This cover leads 1 litre of water a second from a pool cleaner's shell to its pump wheel. Datum: centre axis, pool floor z = 0; sizes in mm.

- Shell: top face z 106; twelve 32 mm ports at radius 81, from 15° every 30°; a 2.7 mm locating hole at radius 100.8, 195°.
- Sealed dome inside: radius 54.6, top z 123.5, with a middle boss 16 across that reaches z 130. Its six towers at radius 62.5, from 0°, have radial slots 6.4 wide with floors at z 122; 2.9 mm screws come up through them.
- Pump wheel: 37 across, lower edge of its vanes at z 135.4. It draws from below and needs a 1 mm gap.
- A fixed core, held by three 2.9 mm screws, stands on 6 mm legs at z 145.5, radius 23, at 0° and ±125°.
- A catch slides up and down on these legs. At rest it lies at z 146.3 on whatever carries the core; its slots, 7.2 mm along the radius by 9.8 mm at their narrowest, pass round these supports down to z 142.8.
- A turning head's wear ring, bore 72.5, occupies z 140 to 145.
- Weed stuck inside should be visible. Sun, chlorine.
- 40,000 a year.

Because the owner should see weed in the passages, the crown is clear PC, in a UV-stabilised grade, as plain PC yellows in the sun. One injection moulding forms all twelve ducts.

Twelve hollow lobes, with walls of 3.2 mm, stand over the ports and curve in toward the middle. Between them and the pump wheel lies a floor 2.4 mm thick, whose top at z 134.4 gives the 1 mm gap. Its eye is 31 mm across. A neck 72 mm across rises round the wheel and guides the wear ring with 0.5 mm of play.

Six posts of 6 mm stand in the towers' radial slots. The slots fix the crown sideways at every post but leave it free along the radius, so it is centred even if the two mouldings shrink differently. A peg for the shell's hole lets it go on one way only.

Three oval stays outside the wheel carry the core, and the catch rests on their tops. Each has a shallow slot for the core's leg and a pilot hole for its screw.

CAD program (FreeCAD, mm):

```python
"""Crown."""

import FreeCAD as App
import Part
from FreeCAD import Vector
from math import cos, hypot, radians, sin, tan

THIN_WALL = 2.4
CROWN_WALL = 3.2
RIB = 2.2
DRAFT = 0.6
CORNER_R, ROOT_R = 1.1, 0.6  # in the corners between walls, and at the roots of ribs
PC_PILOT_D = 2.5  # in polycarbonate
BOSS_D = 6.4
DECK_Z = 106
CROWN_PEG_ANGLE, CROWN_PEG_R, CROWN_PEG_D = 195, 100.8, 2.4  # the peg lets the crown go on the shell one way only
LOBES, LOBE_R, LOBE_W, LOBE_FOOT = 12, 81, 15.3, 21.6
LOBE_AXIS_R, LOBE_AXIS_Z, LOBE_REACH = 68.5, 108, 28
COLLAR_R, COLLAR_Z = 67, 140
EYE_R, BOWL_Z, NECK_R, NECK_Z = 15.5, 132, 36, 145
POST_R, POST_Z = 62.5, 122
STAY_R, STAY_Z, STAY_ANGLES = 23, 146.3, (0, 125, -125)  # uneven, so that core and catch fit one way only
LEG_D = 6.2
SEAM = 7  # where a full turn begins, clear of ribs and bosses
X, Y, Z = Vector(1, 0, 0), Vector(0, 1, 0), Vector(0, 0, 1)


def lean(height):
    """How far a drafted wall of that height leans in."""
    return abs(height) * tan(radians(DRAFT))


def polar(r, angle):
    return r * cos(radians(angle)), r * sin(radians(angle))


def outward(angle, r=0):
    """A place at that angle about the upright axis, with its x pointing outward."""
    return App.Placement(Vector(*polar(r, angle), 0), App.Rotation(Z, angle))


def around(count, start=0, r=0):
    """Places spread evenly about the upright axis, each with its x pointing outward."""
    return [outward(start + 360 * k / count, r) for k in range(count)]


def corner(before, point, after):
    """The start, middle and end of the arc that rounds a point (x, y, corner radius)."""
    p, r = Vector(point[0], point[1], 0), point[2]
    a = (Vector(before[0], before[1], 0) - p).normalize()
    b = (Vector(after[0], after[1], 0) - p).normalize()
    half = a.getAngle(b) / 2
    middle = (a + b).normalize()
    return [p + a * (r / tan(half)), p + middle * (r / sin(half) - r), p + b * (r / tan(half))]


def outline(points, x=X, y=Z):
    """A closed face through points (x, y) or (x, y, corner radius)."""
    count, corners, edges = len(points), [], []
    for k, p in enumerate(points):
        if len(p) == 3:
            found = corner(points[k - 1], p, points[(k + 1) % count])
        else:
            found = [Vector(p[0], p[1], 0)]
        corners.append([x * v.x + y * v.y for v in found])
    for k, found in enumerate(corners):
        if len(found) == 3:
            edges.append(Part.Arc(*found).toShape())
        start, end = found[-1], corners[(k + 1) % count][0]
        if (end - start).Length > 1e-6:
            edges.append(Part.LineSegment(start, end).toShape())
    return Part.Face(Part.Wire(edges))


def box(x0, x1, y0, y1, *corner):
    return [(x0, y0, *corner), (x1, y0, *corner), (x1, y1, *corner), (x0, y1, *corner)]


def wedge(a, b, root, tip):
    """The section of a rib from a to b at its root, which narrows by the draft toward its tip."""
    return [(a, root), (b, root), (b - lean(tip - root), tip), (a + lean(tip - root), tip)]


def place(feature, at):
    return [feature.transformed(p.toMatrix()) for p in at]


def turned(points, seam=SEAM):
    """A section (r, z) revolved about z."""
    return outline(points).revolve(Vector(0, 0, 0), Z, 360).rotated(Vector(0, 0, 0), Z, seam)


def post(d, root, tip):
    """A drafted round boss, d across at its tip."""
    return turned([(0, root), (d / 2 + lean(tip - root), root), (d / 2, tip), (0, tip)])


def pilot(mouth, end, d):
    """The cored hole for a thread-forming screw, with its lead-in."""
    lead, taper = 0.5 if end > mouth else -0.5, lean(end - mouth) / 2
    return turned([(0, mouth), (d / 2 + 0.3, mouth), (d / 2 + taper, mouth + lead), (d / 2 - taper, end), (0, end)])


def block(side, front):
    """A feature with the outline side (x, z) and the outline front (y, z)."""
    along = outline(side).translated(Vector(0, -10, 0)).extrude(Vector(0, 20, 0))
    across = outline(front, Y, Z).extrude(Vector(200, 0, 0))
    return along.common(across)


LOBE_PLACES = around(LOBES, 180 / LOBES)
POSTS = around(6, 0, POST_R)
STAYS = [outward(a, STAY_R) for a in STAY_ANGLES]
CROWN_PEG = Vector(*polar(CROWN_PEG_R, CROWN_PEG_ANGLE), 0)


def lobe(inset, low):
    """One duct of the crown on its flared foot, so far inside the outer face."""
    w, reach, foot = LOBE_W - inset, LOBE_REACH - inset, LOBE_FOOT - inset
    flank = polar(w, 86)
    side, root = (reach - w + flank[0], flank[1]), flank[1] + (reach - w + flank[0]) * tan(radians(4))
    left, right = Vector(side[0], side[1], 0), Vector(side[0], -side[1], 0)
    arc = Part.Arc(left, Vector(reach, 0, 0), right).toShape()
    sides = Part.makePolygon([right, Vector(0, -root, 0), Vector(0, root, 0), left])
    duct = Part.Face(Part.Wire([arc] + sides.Edges)).revolve(Vector(0, 0, 0), Vector(0, -1, 0), 120)
    duct = duct.translated(Vector(LOBE_AXIS_R, 0, LOBE_AXIS_Z))
    knee = DECK_Z + 2 - 0.45 * inset
    flare = turned([(0, low), (foot, low), (foot - 0.1, knee, CORNER_R) if inset else (foot - 0.1, knee),
                    (foot - 9.1, knee + 7.5), (0, knee + 7.5)], 180 + SEAM)
    return duct.fuse(flare.translated(Vector(LOBE_R, 0, 0)))


def crown_body(inset=0, low=DECK_Z):
    """The crown as a solid, so far inside its outer face: a flared collar and twelve lobes."""
    skirt = [(0, low), (LOBE_R - 1 - inset, low), (LOBE_R - 1.5 - inset, DECK_Z + 4 - 0.3 * inset)]
    bend = (COLLAR_R + 0.2 - inset, COLLAR_Z - 8 - 0.3 * inset, 8 + inset)
    rim = (COLLAR_R - inset, COLLAR_Z - inset, 0.6 if inset else 2)
    start, _, end = [(p.x, p.y) for p in corner(skirt[-1], bend, rim)]
    # The collar's lower part has its seam inside a lobe, the upper part between two lobes
    if inset:
        lower, joint, upper = [], start, [bend]
    else:
        lower, joint, upper = [bend], end, []
    collar = turned([*skirt, *lower, joint, (0, joint[1])], 180 / LOBES)
    collar = collar.fuse(turned([(0, joint[1]), joint, *upper, rim, (0, COLLAR_Z - inset)], 0))
    body = collar.fuse(place(lobe(inset, low), LOBE_PLACES)).removeSplitter()
    if not inset:
        # The creases are where lobes, feet and collar run into each other; all other edges are lines and circles
        creases = [e for e in body.Edges if not isinstance(e.Curve, (Part.Line, Part.Circle))]
        body = body.makeFillet(CORNER_R, creases)
    return body


def stay_plan(grow=0):
    """One of the three stays that carry the core."""
    return box(-3.3 - grow, 3.3 + grow, -4.6 - grow, 4.6 + grow, 3.1 + grow)


def make_crown():
    t, floor, roof = THIN_WALL, BOWL_Z + THIN_WALL, COLLAR_Z - CROWN_WALL
    crown = crown_body().cut(crown_body(CROWN_WALL, DECK_Z - 1))

    # The impeller's bowl and the neck that the head turns on
    crown = crown.cut(Part.makeCylinder(NECK_R - 1, NECK_Z - BOWL_Z, Vector(0, 0, BOWL_Z)))
    crown = crown.fuse(turned([
        (EYE_R + 1.4, BOWL_Z), (STAY_R + 7.5, BOWL_Z, 3), (NECK_R, roof + 0.5), (NECK_R, COLLAR_Z + 3),
        (NECK_R - 0.4, NECK_Z), (NECK_R - t + 0.2, NECK_Z), (NECK_R - t, roof + 1.5, 3),
        (STAY_R + 6.3, floor, 1.5), (EYE_R, floor), (EYE_R, BOWL_Z + 1.4)]))
    roots = [e for e in crown.Edges if e.Vertexes and all(
        NECK_R - 1 < hypot(v.X, v.Y) < NECK_R + 0.1 and roof - 0.1 < v.Z < COLLAR_Z + 0.1 for v in e.Vertexes)]
    crown = crown.makeFillet(ROOT_R, roots)

    # Three stays for the core, which also carry the catch
    root = outline(stay_plan(), X, Y).translated(Vector(0, 0, BOWL_Z + 1))
    tip = outline(stay_plan(-lean(STAY_Z - BOWL_Z - 1)), X, Y).translated(Vector(0, 0, STAY_Z))
    stay = Part.makeLoft([root.Wires[0], tip.Wires[0]], True, True)
    crown = crown.fuse(place(stay, STAYS))
    groove = Part.makeBox(10, LEG_D + 0.1, 0.8, Vector(-5, -LEG_D / 2 - 0.05, STAY_Z - 0.8))
    crown = crown.cut(place(groove, STAYS))
    crown = crown.cut(place(pilot(STAY_Z - 0.8, floor, PC_PILOT_D), STAYS))

    # Six posts for the dome's towers
    crown = crown.fuse(place(post(BOSS_D - 0.4, roof + 1, POST_Z), POSTS))
    rib = block([(POST_R, POST_Z + 1), (COLLAR_R + 3.9, POST_Z + 1), (COLLAR_R - 1.2, roof - 5),
                 (COLLAR_R - 1.2, roof + 1), (POST_R, roof + 1)],
                wedge(-RIB / 2, RIB / 2, roof + 1, POST_Z))
    crown = crown.fuse(place(rib, around(len(POSTS))))
    crown = crown.cut(place(pilot(POST_Z, POST_Z + 11, PC_PILOT_D), POSTS))

    # Peg that clocks it on the shell
    peg = turned([(0, DECK_Z + 0.5), (CROWN_PEG_D / 2, DECK_Z + 0.5), (CROWN_PEG_D / 2, DECK_Z - 2.5),
                  (CROWN_PEG_D / 2 - 0.4, DECK_Z - 3), (0, DECK_Z - 3)])
    return crown.fuse(peg.translated(CROWN_PEG))


result = make_crown()
Part.show(result)
```
